When the lid of a pocket compass shuts, it pushes this pin down until it is flush with the case's rim, and the pin tips a lever that lifts the needle off its bearing. From the underside of the bush that stops the pin's rise, the rim is 1.3 mm up and the lever's top face 8.6 mm down; the bush has a 3.2 mm hole above and a 3.9 mm room below, where a return spring of 2.9 mm inside diameter stands on a washer with a 2.2 mm hole, 5.6 mm down. Below the washer an O-ring of 2 mm bore and 1 mm cord lies in a 3.6 mm bore against rain. The stroke is to be 1.8 mm, the lever needs 4.6 N and the spring 2.6 N, and we use 4,000 a year.

The forces are small: the lever's 4.6 N on a 2 mm stem is 1.5 MPa. What matters is easy sliding through a seal and a bush, so I choose acetal, moulded upright.

A collar, 3.7 mm across and 0.6 thick, stops under the bush and gives the spring its seat. It is the widest place, so the mould parts there. The 3 mm button above has a round end 3.1 mm over the collar's face, which puts it 1.8 mm proud of the rim.

The 2 mm stem passes the washer and squeezes the O-ring by a fifth in its bore. It reaches 8.1 mm below the bush and stops 0.5 mm short of the lever, so the needle stays free when the lid is open, even with some error in the stack.

The part in CadQuery (millimetres):

```python
"""Lift pin. z = 0 is the face of the collar that stops under the bush."""

import cadquery as cq

RIM = 23
BUTTON_D = 3
BUTTON_PROUD = 1.8
LEVER_T = 0.6
FULCRUM_Z = 12.5
COLLAR_Z = 21.7
COLLAR_D = 3.7
COLLAR_T = 0.6
PUSHER_D, FREE_TRAVEL = 2, 0.5  # the last 1 mm of the stroke bends the lever, which then lifts with 1.5 N

dome = RIM + BUTTON_PROUD - BUTTON_D / 2 - COLLAR_Z
pusher = COLLAR_Z - FULCRUM_Z - LEVER_T - FREE_TRAVEL

pin = (
    cq.Workplane("XZ")
    .moveTo(0, -pusher)
    .lineTo(PUSHER_D / 2, -pusher)
    .lineTo(PUSHER_D / 2, -COLLAR_T)
    .lineTo(COLLAR_D / 2, -COLLAR_T)
    .lineTo(COLLAR_D / 2, 0)
    .lineTo(BUTTON_D / 2, 0)
    .lineTo(BUTTON_D / 2, dome)
    .tangentArcPoint((0, dome + BUTTON_D / 2), relative=False)
    .close()
    .revolve(360, (0, 0, 0), (0, 1, 0))
    .faces("<Z")
    .edges()
    .chamfer(0.2)
)

result = pin
```
